This part closes the inlet end of a lying oil separator for helium, at up to 24 bar. Wetted surfaces must stay clean and free of rust. We need 400 a year.

Distances along the axis count outward from the end of the vessel's shell.
- Shell: 148 outside diameter, to be welded to this part.
- A baffle disc, 148 across and 2 thick, sits inside this part from 3 to 5.
- Gas inlet boss, 16 across: at 14, 32 below the axis.
- Safety valve's boss, 11 across: at 14, 39 above the axis.

Both bosses enter horizontally from the same side, square to the vessel's axis, and are welded in. The cabinet's roof is 80 above the axis, and its front leaves 80 beyond the shell's end.

A flat end would have to be thick against 24 bar, so I dish it: crown radius 120, knuckle 36, all in 2.5 mm. At this volume 304 sheet is spun over a form, then trimmed.

The skirt slips over the shell by 6 with 0.2 play a side, which centres it for a fillet weld. That makes it 153.4 across, under the roof. The skirt stays straight for 17.5, so the baffle disc finds a cylindrical seat inside it. The whole head is 64 long and reaches 58 past the shell.

The holes are 16.1 and 11.1, a tenth over their bosses. They are drilled parallel in a jig and not toward the axis, because both bosses come in level. The inlet hole's edge clears the baffle by about 1.

Hoop stress in the skirt is 2.4 × 74.2 / 2.5 = 71 MPa. The holes weaken the wall locally, which the proof test must cover.

The part in OpenSCAD (millimetres):

```openscad
// Separator inlet head. Its z runs outward along the vessel's axis from the skirt's open edge, so the shell's end is at z = 6.
// As fitted, its y points down.

$fn = 192;

FIT_UP = 0.2;  // gap on each side between unmachined pieces that are welded together
VESSEL_D = 148;
VESSEL_T = 2.5;
HEAD_L = 64;
CROWN_R = 120;
KNUCKLE_R = 36;
HEAD_D = VESSEL_D + 2 * (VESSEL_T + FIT_UP);
SEAM_GAP = 210;
SEPARATOR_Z = 430;
SEPARATOR_SEAM = -60;
INLET_Y = 170;
INLET_Z = 398;
SAFETY_Z = 469;
INLET_BOSS_D = 16;
VALVE_NECK_D = 11;
// Each port: centre, diameter
SEPARATOR_INLET_PORTS = [
    for (port = [[INLET_Z, INLET_BOSS_D + 0.1], [SAFETY_Z, VALVE_NECK_D + 0.1]])
        [[0, SEPARATOR_Z - port[0], INLET_Y - SEPARATOR_SEAM - SEAM_GAP], port[1]]
];
ARC_STEPS = 32;


// A hole from a point towards -x.
module drill(at, d, depth) {
    translate(at)
        rotate([0, -90, 0])
            cylinder(d = d, h = depth);
}


// Skirt, knuckle and crown of a dished head, in radius and height.
function dish_line(d, height, crown, knuckle, inset) =
    let (
        hub_x = d / 2 - knuckle,
        rise = sqrt(pow(crown - knuckle, 2) - pow(hub_x, 2)),
        hub_y = height - crown + rise,
        slant = atan2(rise, hub_x)
    )
    concat(
        [[d / 2 - inset, 0]],
        [for (i = [0 : ARC_STEPS])
            let (a = slant * i / ARC_STEPS)
            [hub_x + (knuckle - inset) * cos(a), hub_y + (knuckle - inset) * sin(a)]],
        [for (i = [1 : ARC_STEPS])
            let (a = slant + (90 - slant) * i / ARC_STEPS)
            [(crown - inset) * cos(a), height - crown + (crown - inset) * sin(a)]]
    );


// A dished head with a straight skirt, open at z = 0.
module dish(d, height, crown, knuckle, t) {
    outer = dish_line(d, height, crown, knuckle, 0);
    inner = dish_line(d, height, crown, knuckle, t);
    rotate_extrude()
        polygon(concat(outer, [for (i = [len(inner) - 1 : -1 : 0]) inner[i]]));
}


difference() {
    dish(HEAD_D, HEAD_L, CROWN_R, KNUCKLE_R, VESSEL_T);
    for (port = SEPARATOR_INLET_PORTS)
        drill(port[0], port[1], HEAD_D);
}
```
